The grip of a pallet truck's handle is a loop of 25 x 2 mm steel tube. Each end of the loop is carried on by a stay of 14 x 1.5 mm steel tube in the same line. Design the piece that joins the two.

Taking the loop tube's square end as datum, the stay's end stops 11 mm short of it. The hand load is 300 N across the grip, half to each side, and acts 91 mm beyond the datum. Hands slide along here, often in gloves, so there should be no step or edge to catch them. The handle is painted as one welded unit. There are two joints in each handle, which makes 2,000 a year.

Two round tubes of different size on one axis call for a turned piece. It is S235, which welds easily to both tubes, and it is powder coated with the handle.

A spigot 20.6 mm in diameter and 8 mm long enters the loop's 21 mm bore and lines the parts up for welding. At the other end a 14.2 mm socket takes 10 mm of the stay. Between them the outside tapers from 25 mm down to 16.6 mm over 19 mm, so a hand meets a slope and not a step.

Where the stay enters the socket, half the hand load gives 150 N x (91 + 21) mm = 17 N·m. That is about 100 MPa in the stay, the weaker tube, and the reducer is thicker everywhere that it carries the load alone.

An 8 mm hole runs through the middle and connects the two tubes.

CAD program (OpenSCAD, mm):

```openscad
// Reducer.

$fn = 96;

tube_wall = 2;
bow_d = 25;
cone_l = 21;
stay_d = 14;
stay_sunk = 10;

r = bow_d / 2;
spigot = bow_d / 2 - tube_wall - 0.2;
bore = (stay_d + 0.2) / 2;

rotate_extrude()
    polygon([
        [bore, -cone_l],
        [bore + 1.2, -cone_l],
        [r, -2],
        [r, 0],
        [spigot, 0],
        [spigot, 7],
        [spigot - 1, 8],
        [4, 8],
        [4, stay_sunk - cone_l],
        [bore, stay_sunk - cone_l],
    ]);
```
